- Carries one rotor of a quadcopter out from its centre frame. Distances run inward from the rotor's axis.
- Centre frame: two slit collars, bore 16.05, 8 long, at 226 and 270. The tube slides in from outside, then a screw draws each collar shut on it. A 3 mm pin at 270 stands 1 into the bore from below and must stop the tube and set its angle.
- Motor mount: two split clamps for 16 mm, 8 long, at 46 and 64, closed from below. A like pin stands up at 64.
- The controller's bay begins at 38; a plug on the leads ends at 292.
- Two 3 mm power leads and a 2 mm signal lead pass inside.
- Load at the rotor's axis: 37 N upward in a hard landing, 22 N in flight, when the axis may rise 1 mm at most.
- Outdoors, in dew and spray. 160 a year.

The clamps fix the outside at 16 mm, which leaves the wall to choose. With 1.5 mm the bore is 13 mm, roomy for three leads, and the section modulus is 227 mm³.

The worst section is at the outer collar's face, 222 mm from the rotor: 37 × 222 / 227 = 36 MPa, far below what 7075-T6 bears. Stiffness decides instead. At 22 N the tube's bend beyond the outer collar lifts the axis 0.65 mm, and its bend between the collars 0.13 mm more: 0.8 mm in all, within the 1 mm allowed.

The tube is sawn to 237 mm, from 39 to 276. That covers all four clamps and leaves 16 mm for the leads before their plug.

The two pins need different openings. The inner one is met endways, so a 3.2 mm notch runs in from the tube's end and stops round it. The outer one rises from below as its clamp closes, so a plain 3.2 mm hole does. Both are in the underside, which sets the motor upright. The tube is anodised against the wet.

CAD program (CadQuery, mm):

```python
"""Arm. x = 0 is the rotor's axis and x runs outward, so distances inward are negative; z = 0 is the tube's axis."""

import cadquery as cq

TUBE_D, TUBE_BORE = 16, 13
DOWEL_HOLE = 3.2
ARM_FROM, ARM_TO = -276, -39
ROOT_CLAMPS, MOUNT_CLAMPS = (-270, -226), (-64, -46)
ARM_DOWELS = (ROOT_CLAMPS[0], MOUNT_CLAMPS[0])
ARM_NOTCHES = [(ARM_DOWELS[0], ARM_FROM)]
start = ARM_FROM
end = ARM_TO
notches = ARM_NOTCHES
holes = ARM_DOWELS[1:]

piece = (
    cq.Workplane("YZ")
    .workplane(offset=start)
    .circle(TUBE_D / 2)
    .circle(TUBE_BORE / 2)
    .extrude(end - start)
)
for x, mouth in notches:
    piece = piece.cut(
        cq.Workplane("XY")
        .center(mouth, 0)
        .slot2D(2 * abs(x - mouth) + DOWEL_HOLE, DOWEL_HOLE)
        .extrude(-TUBE_D)
    )
piece = piece.cut(
    cq.Workplane("XY")
    .pushPoints([(x, 0) for x in holes])
    .circle(DOWEL_HOLE / 2)
    .extrude(-TUBE_D)
)

result = piece
```
